This spindle carries a robot's whole forearm and lets it roll. Zero is its rear end face; distances run forward.

Two bearings of 80 mm bore sit at −3 to 7 and at 77 to 87. A lip seal for an 85 mm shaft lies at 96 to 105, in a fixed cap that ends at 105. The forearm casting begins at 119, with a centring bore of 84 mm, 5 deep, and eight M6 threads on a 111 mm circle. The housing's mouth round this joint is 130 mm wide.

A gear wheel closes the rear end: six M6 screws on a 62 mm circle, oil-tight inside them. It also clamps the bearings' inner rings. During assembly a shaft with a 38 mm collar is passed through from the rear.

Worst loads are 1,200 N m of bending and 140 N m of torque. Dust in front, oil behind. 400 a year.

The outside follows its neighbours: 80 mm for the bearings, a step at 87 that the inner rings are clamped against, 85 mm for the seal's track, then a 126 mm flange from 112 to 119. That leaves 7 mm behind the flange, enough for M6 heads 6 mm high to pass the fixed cap. A short 83.96 mm spigot centres the forearm.

The spindle enters the seal from the front, rear end first, so the lip has to climb the step at 87. A plain 0.5 mm chamfer there, from 84 to 85 mm, would be too short and steep and could cut the lip. So the step rises only to 83 mm, and a polished cone leads on to 85 mm at 91, at 14 degrees to the axis. That leaves the inner rings a shoulder 1.5 mm high, and the seal a full track from 96 to 105. The cone can't start lower without taking that shoulder from the rings, so its small edge is polished round too.

The bore is 39 mm for the first 24 mm, so the 38 mm collar passes and there is solid metal for the six M6 threads and the O-ring groove inside them. Further on it opens to 66 mm to save weight. The remaining 7 mm wall has a section modulus of 27,000 mm³, so 1,200 N m bends it at 44 MPa.

I choose 42CrMo4, because the seal's track can be hardened on its own, without treating the whole piece. It is turned and drilled; the track is hardened and ground together with the bearing seat. The flange, which shows, is painted.

The model, in build123d:

```python
"""Roll spindle. The lengths along it count from a point 179 mm behind its rear end face; the finished solid has that face at z = 0, and z runs forward."""

import math
from collections import namedtuple
from build123d import *

X, Y, Z = Vector(1, 0, 0), Vector(0, 1, 0), Vector(0, 0, 1)
PITCH = {3: 0.5, 4: 0.7, 5: 0.8, 6: 1, 8: 1.25, 10: 1.5, 12: 1.75, 16: 2, 20: 2.5}  # ISO 261, coarse
CLEARANCE = {3: 3.4, 4: 4.5, 5: 5.5, 6: 6.6, 8: 9, 10: 11, 12: 13.5, 16: 17.5}  # ISO 273, medium
COUNTERBORE = {4: 8, 5: 10, 6: 11, 8: 15, 10: 18, 12: 20, 16: 36}
SUNK_HEAD = 2.24  # ISO 10642, times the thread
CAP = "ISO4762"
SUNK = "ISO10642"
DRILL_POINT = 140
PRESSURE_ANGLE = 20
LEAD_IN = 0.5
RING_LEAD, RING_LEAD_ANGLE = 1.5, 20  # ISO 3601-2: the cone by which an O-ring enters its bore
RING_FLARE = RING_LEAD * math.tan(math.radians(RING_LEAD_ANGLE))
PLAY = 0.04
Holes = namedtuple("Holes", "at out d depth kind through", defaults=("drill", False))  # drill, tap, ream, flat or sink
Seat = namedtuple("Seat", "at out d depth cored fit sealed", defaults=(0, False, False))  # a bore, opened from the cored diameter; sealed: an O-ring enters it
Pad = namedtuple("Pad", "at out d high inner", defaults=(0,))  # a round face, cleared to that height
Flat = namedtuple("Flat", "at out along length width high")  # an open face
Pocket = namedtuple("Pocket", "at out along circles depth")  # its outline runs round the circles
BackSeat = namedtuple("BackSeat", "at out d width lead flare")  # a seat behind a narrower bore; at: its open end, which has a lead-in; out: toward its shoulder
Lead = namedtuple("Lead", "at out d sealed", defaults=(False,))  # the lead-in of a bore that is cut from its other end
Groove = namedtuple("Groove", "at out d")  # in a face, for an O-ring of that mean diameter


def circle_of(centre, across, up, d, angles):
    """Points on a bolt circle; angles count from across toward up."""
    return [Vector(centre) + (across * math.cos(math.radians(a)) + up * math.sin(math.radians(a))) * d / 2 for a in angles]


def spaced(count, first=0.0):
    return [first + 360 * k / count for k in range(count)]


def polar(radius, angle):
    return radius * math.cos(math.radians(angle)), radius * math.sin(math.radians(angle))


def tap_drill(d):
    return round(d - PITCH[d] + 0.01, 1)


def point(frame, *p):
    return (frame * Pos(*p)).position


def way(frame, *v):
    return point(frame, *v) - frame.position


def stand(at, z, x=None):
    """The place of a piece whose own z points along z."""
    return Plane(at, x_dir=x, z_dir=z).location


class Bolts(namedtuple("Bolts", "at out d length grip head", defaults=(CAP,))):
    """A set of screws. at: where they enter the tapped face; grip: from there to under the heads."""

    def clear(self, sunk=0.0):
        """Clearance holes, counterbored from that far above the heads' seat."""
        seats = [Vector(p) + self.out * self.grip for p in self.at]
        holes = [Holes(seats, self.out, CLEARANCE[self.d], self.grip, "drill", True)]
        if self.head == SUNK:
            return holes + [Holes(seats, self.out, SUNK_HEAD * self.d, SUNK_HEAD * self.d / 2, "sink")]
        return [Holes([p + self.out * sunk for p in seats], self.out, COUNTERBORE[self.d], sunk, "flat")] * bool(sunk) + holes

    def tapped(self, through=0.0):
        return [Holes(self.at, self.out, self.d, through or math.ceil(self.length - self.grip + 1.5 * PITCH[self.d]), "tap", bool(through))]

    def moved(self, frame):
        return self._replace(at=[point(frame, p) for p in self.at], out=way(frame, self.out))

    def places(self):
        return [stand(Vector(p) + self.out * self.grip, self.out) for p in self.at]


class Turned:
    """A round piece. Steps are (diameter, from, to) or single corners (diameter, at), measured along its axis in the link; drilled names the bores that stay as drilled; recesses are grooves in the bore."""

    def __init__(self, axis, outside, inside=(), grooves=(), edge=LEAD_IN, drilled=(), recesses=()):
        self.start, self.edge, self.drilled = outside[0][1], edge, drilled
        self.outside, self.inside = ([(step[0], z - self.start) for step in steps for z in step[1:]] for steps in (outside, inside))
        self.grooves, self.recesses = ([(d, a - self.start, b - self.start) for d, a, b in cuts] for cuts in (grooves, recesses))
        self.length = self.outside[-1][1]
        self.place = axis * Pos(0, 0, self.start)

    def corners(self):
        """The half section as (radius, z), with a lead-in chamfer on each square outer corner."""
        bore = self.inside or [(0, 0), (0, self.length)]
        loop = [Vector(d / 2, z) for d, z in self.outside + bore[::-1]]
        loop = [p for p, q in zip(loop, loop[1:] + loop[:1]) if (p - q).length > 1e-6]
        out = []
        for before, here, after in zip(loop[-1:] + loop, loop, loop[1:] + loop[:1]):
            a, b = here - before, after - here
            size = min(self.edge, 0.4 * a.length, 0.4 * b.length)
            square = a.normalized().cross(b.normalized()).Z > 0.999 and here.X > 0 and size > 0.1 and 2 * here.X not in self.drilled
            out += [here - a.normalized() * size, here + b.normalized() * size] if square else [here]
        return [(p.X, p.Y) for p in out]

    def section(self):
        with BuildSketch(Plane.XZ) as half:
            Polygon(*self.corners(), align=None)
            for d, a, b in self.grooves:
                with Locations((d / 2, a)):
                    Rectangle(d, b - a, align=Align.MIN, mode=Mode.SUBTRACT)
            for d, a, b in self.recesses:
                with Locations((0, a)):
                    Rectangle(d / 2, b - a, align=Align.MIN, mode=Mode.SUBTRACT)
        return half.sketch

    def own(self, features):
        return within(self.place, features)


def within(place, features):
    """Features given in a link, as a piece at that place sees them."""
    back = place.inverse()
    seen = [f._replace(at=[point(back, p) for p in f.at] if isinstance(f.at, list) else point(back, f.at), out=way(back, f.out)) for f in features]
    return [f._replace(along=way(back, f.along)) if "along" in f._fields else f for f in seen]


def half_tooth(teeth, radius, thinner):
    """Half the angle that an involute tooth fills at a radius; radius and thinning are given in modules."""
    pressure = math.radians(PRESSURE_ANGLE)
    local = math.acos(min(1, teeth / 2 * math.cos(pressure) / radius))
    return (math.pi / 2 - thinner) / teeth + math.tan(pressure) - pressure - math.tan(local) + local


def tangents(circles):
    """The straight stretches of an outline that runs anticlockwise round circles."""
    lines = []
    for (x0, y0, r0), (x1, y1, r1) in zip(circles, circles[1:] + circles[:1]):
        angle = math.atan2(y1 - y0, x1 - x0) - math.acos((r0 - r1) / math.hypot(x1 - x0, y1 - y0))
        normal = Vector(math.cos(angle), math.sin(angle))
        lines.append((Vector(x0, y0) + normal * r0, Vector(x1, y1) + normal * r1))
    return lines


UPRIGHT = Location()
ALONG = Plane.YZ.location
Bearing = namedtuple("Bearing", "bore outside width")
ROLL_BEARING = Bearing(80, 100, 10)
ROLL_SEAL = Bearing(85, 100, 9)
CORD_DEPTH = 1.2
CORD_WIDTH = 2
ROLL_BEARINGS = (176, 256)
SPINDLE_END = 179
SPINDLE_FLANGE = 291
TUBE_ROOT = 298
ROLL_STACK_END = ROLL_BEARINGS[1] + ROLL_BEARING.width
ROLL_SHOULDER, LIP_LEAD = 83, 4  # the inner rings' shoulder, and the length of the polished cone that leads the seal's lip from there up to its track
SHAFT_ROOM = 39
ROLL_SPINDLE = Turned(ALONG, [(ROLL_BEARING.bore, SPINDLE_END, ROLL_STACK_END), (ROLL_SHOULDER, ROLL_STACK_END), (ROLL_SEAL.bore, ROLL_STACK_END + LIP_LEAD, SPINDLE_FLANGE), (126, SPINDLE_FLANGE, TUBE_ROOT), (84 - PLAY, TUBE_ROOT, TUBE_ROOT + 4)],
                      [(SHAFT_ROOM, SPINDLE_END, 203), (66, 203, TUBE_ROOT + 4)])
WHEEL_GROOVE = Groove((SPINDLE_END, 0, 0), -X, 49.5)  # its O-ring lies inside the screws, and keeps the oil out of the forearm
ROLL_WHEEL_BOLTS = Bolts(circle_of((SPINDLE_END, 0, 0), Y, Z, 62, spaced(6)), -X, 6, 35, 24)
FOREARM_BOLTS = Bolts(circle_of((TUBE_ROOT, 0, 0), Y, Z, 111, spaced(8, 22.5)), -X, 6, 16, TUBE_ROOT - SPINDLE_FLANGE)


def outline(circles, plane=Plane.XY):
    """A sketch that runs round circles (x, y, radius)."""
    with BuildSketch(plane) as sketch:
        if len(circles) == 1:
            with Locations(circles[0][:2]):
                Circle(circles[0][2])
        else:
            lines = tangents(circles)
            with BuildLine():
                for (a, b), (c, _) in zip(lines, lines[1:] + lines[:1]):
                    Line(a, b)
                    TangentArc(b, c, tangent=b - a)
            make_face()
    return sketch.sketch


def polygon(corners, plane=Plane.XY):
    with BuildSketch(plane) as sketch:
        with BuildLine():
            Polyline(*[c[:2] for c in corners], close=True)
        make_face()
        for x, y, radius in (c for c in corners if len(c) > 2 and c[2]):
            fillet(sketch.vertices().sort_by_distance((x, y, 0))[0], radius)
    return sketch.sketch


def spun(corners, place=UPRIGHT, angle=360):
    """A solid of revolution through corners (radius, z, fillet)."""
    return place * Solid.revolve(polygon(corners, Plane.XZ).face(), angle, Axis.Z)


def drilled(holes):
    """The drill that goes first, and the depth of its full diameter."""
    if holes.kind == "tap":
        return tap_drill(holes.d), holes.depth + 2 * PITCH[holes.d]
    return (holes.d - 0.2, holes.depth + 1) if holes.kind == "ream" else (holes.d, holes.depth)


def hole_section(holes):
    """Half a hole, as (radius, z) under its mouth."""
    r, (drill, deep) = holes.d / 2, drilled(holes)
    if holes.kind == "sink":
        return [(0, 0), (r, 0), (0, -r)]
    mouth = [(0, 0), (r, 0), (r, -holes.depth)]
    if holes.through or holes.kind == "flat":
        return mouth + [(0, -holes.depth)]
    pilot = [(drill / 2, -holes.depth), (drill / 2, -deep)] if drill < holes.d else []
    return mouth + pilot + [(0, -deep - drill / 2 / math.tan(math.radians(DRILL_POINT / 2)))]


def cutters(feature):
    """What a feature takes away."""
    if isinstance(feature, Holes):
        hole = spun(hole_section(feature))
        return [stand(p, feature.out) * hole for p in feature.at]
    plane = Plane(feature.at, x_dir=feature.along if "along" in feature._fields else None, z_dir=feature.out)
    if isinstance(feature, (Seat, Lead)):
        r, (flare, lead) = feature.d / 2, (RING_FLARE, RING_LEAD) if feature.sealed else (LEAD_IN * 0.6,) * 2
        mouth = [(r + flare, 0), (r, -lead)] if isinstance(feature, Lead) or feature.fit else [(r, 0)]
        floor = [(r, -feature.depth), (0, -feature.depth)] if isinstance(feature, Seat) else [(0, -lead)]
        return [spun([(0, 0), *mouth, *floor], plane.location)]
    if isinstance(feature, BackSeat):
        r = feature.d / 2
        return [spun([(0, 0), (r + feature.flare, 0), (r, feature.lead), (r, feature.width), (0, feature.width)], plane.location)]
    if isinstance(feature, Groove):
        return [plane * ring(feature.d - CORD_WIDTH, feature.d + CORD_WIDTH, -CORD_DEPTH, 0)]
    if isinstance(feature, Pocket):
        return [Solid.extrude(outline(feature.circles, plane).face(), -feature.out * feature.depth)]
    if isinstance(feature, Flat):
        return [plane * Pos(-feature.length / 2, -feature.width / 2) * Solid.make_box(feature.length, feature.width, feature.high)]
    return [Solid.make_cylinder(feature.d / 2, feature.high if isinstance(feature, Pad) else feature.width, plane)]


def machine(*lists):
    """Cuts faces, seats and holes from the piece that is being built."""
    for features in lists:
        add([solid for feature in features for solid in cutters(feature)], mode=Mode.SUBTRACT)


def tooth_gaps(teeth, piece):
    """The ring of gaps that the hob leaves, from the start of the teeth to their end."""
    m, count = teeth.module, teeth.teeth
    root, top = count / 2 - 1.25, count / 2 + 1.1
    foot = max(root, count / 2 * math.cos(math.radians(PRESSURE_ANGLE)))
    arcs, edges = (foot, count / 2, top) if count < 60 else (foot, top), []
    for k in range(count):
        at = lambda radius, hand, k=k: Vector(polar(m * radius, 360 * k / count + hand * math.degrees(half_tooth(count, radius, teeth.backlash / 2 / m))))
        for hand in (-1, 1):
            edges += [Edge.make_three_point_arc(*[at(radius, hand) for radius in (a, (a + b) / 2, b)]) for a, b in zip(arcs, arcs[1:])]
            edges += [Edge.make_line(at(root, hand), at(foot, hand))] if foot > root else []
        edges += [Edge.make_line(at(top, -1), at(top, 1)), Edge.make_line(at(root, 1), at(root, -1, k + 1))]
    gaps = Face(Wire.make_circle(teeth.tip / 2 + m), [Wire(edges)])
    return Solid.extrude(Pos(0, 0, teeth.start - piece.start) * gaps, Z * (teeth.end - teeth.start))


def keyway(key, piece):
    return Pos(0, -key.width / 2, 0) * Solid.make_box(key.reach, key.width, piece.length)


def round_piece(piece, *cuts, teeth=None, key=None):
    """A turned blank with its hobbed teeth, its broached keyway and the holes and seats that follow."""
    with BuildPart() as part:
        revolve(piece.section(), Axis.Z)
        if teeth:
            add(tooth_gaps(teeth, piece), mode=Mode.SUBTRACT)
        if key:
            add(keyway(key, piece), mode=Mode.SUBTRACT)
        machine(*cuts)
    return part.part


ROLL_SPINDLE_CUTS = ROLL_SPINDLE.own([*ROLL_WHEEL_BOLTS.tapped(), WHEEL_GROOVE, Holes(FOREARM_BOLTS.at, X, CLEARANCE[FOREARM_BOLTS.d], FOREARM_BOLTS.grip, "drill", True)])


def ring(bore, outside, start, end):
    return spun([(bore / 2, start), (outside / 2, start), (outside / 2, end), (bore / 2, end)])


result = round_piece(ROLL_SPINDLE, ROLL_SPINDLE_CUTS)
```
